- Hinge end of a swing arm that carries a driven wheel under a patient trainer. The arm must come off downward for a wheel change while its pin stays in the frame.
- Datum: the pin's axis, which runs across the machine.
- Pin: 11.94 mm diameter, with an M5 cross thread at mid-length that is reached from below.
- Arm plates: two, inner faces 52 mm apart, with M5 clearance holes 17 mm ahead of and behind the pin at its height.
- Droop stop: a 12 mm rubber buffer above the arm, 30 mm ahead of the pin, met after 7 degrees of droop.
- A frame tube ends 45 mm ahead of the pin.
- Load: the arm presses up against the pin with 390 N; drive and braking add 300 N fore and aft, and up to 110 N up or down. With the wheel off the floor the load turns round: the arm's spring (45 N, 270 mm behind the pin) and its weight (56 N, 135 mm behind) lever it on the droop stop, and pull it down off the pin with about 760 N.
- Floor dirt and mopping water.
- 200 a year, two per machine.

Since the arm pushes upward, the pin can lie in a slot that is open at the top: load keeps it seated, and the arm still drops away. The slot is 12.1 mm wide with a flat floor under the pin. One M5 screw passes up through the 6 mm floor into the pin and keeps the arm from falling when the wheel is lifted. It then carries all 760 N, against a proof load of about 8 kN in class 8.8. The wheel must be supported from below before this screw is undone, or the arm is thrown down.

The block is milled from 6061, 63 × 52 × 24 mm. It spaces the two plates and takes two M5 screws from each side, 13 mm deep, on either side of the slot.

It is longer in front than behind: 38 against 25 mm. The nose gives the buffer almost its full face at 30 mm and still stops 7 mm short of the frame tube. At this number milling needs only a vice and three set-ups, with no tooling to repay.

The model, in CadQuery:

```python
"""Pivot block."""

import cadquery as cq

PITCH = {3: 0.5, 4: 0.7, 5: 0.8, 6: 1, 8: 1.25, 10: 1.5}
CLEARANCE = {3: 3.4, 4: 4.5, 5: 5.5, 6: 6.6, 8: 9, 10: 11}

FORK_IN = 26
PIVOT_NOSE, PIVOT_HEEL, PIVOT_BLOCK_H, PIVOT_D = 38, 25, 24, 12
PIVOT_BOLT = 17
PIN_R = 5.97


def tap(body, plane, points, thread, depth):
    """A blind tapped hole: the thread, and three pitches of tap drill under it."""
    face = cq.Workplane(plane)
    body = body.copyWorkplane(face).pushPoints(points).hole(thread, depth)
    return (
        body.copyWorkplane(face)
        .pushPoints(points)
        .hole(thread - PITCH[thread], depth + 3 * PITCH[thread])
    )


pivot = (
    cq.Workplane("XY")
    .box(PIVOT_NOSE + PIVOT_HEEL, 2 * FORK_IN, PIVOT_BLOCK_H)
    .edges("|Y")
    .fillet(2)
    .translate(((PIVOT_HEEL - PIVOT_NOSE) / 2, 0, 0))
)

# the pin's bed
pivot = pivot.cut(
    cq.Workplane("XY", origin=(0, 0, -PIN_R))
    .rect(PIVOT_D + 0.1, 2 * FORK_IN)
    .extrude(PIVOT_BLOCK_H + PIN_R)
)

for s in (-1, 1):
    side = cq.Plane(origin=(0, s * FORK_IN, 0), xDir=(1, 0, 0), normal=(0, s, 0))
    pivot = tap(pivot, side, [(-PIVOT_BOLT, 0), (PIVOT_BOLT, 0)], 5, 13)

pivot = pivot.cut(
    cq.Workplane("XY", origin=(0, 0, -PIVOT_BLOCK_H / 2))
    .circle(CLEARANCE[5] / 2)
    .extrude(PIVOT_BLOCK_H / 2)
)

result = pivot
```
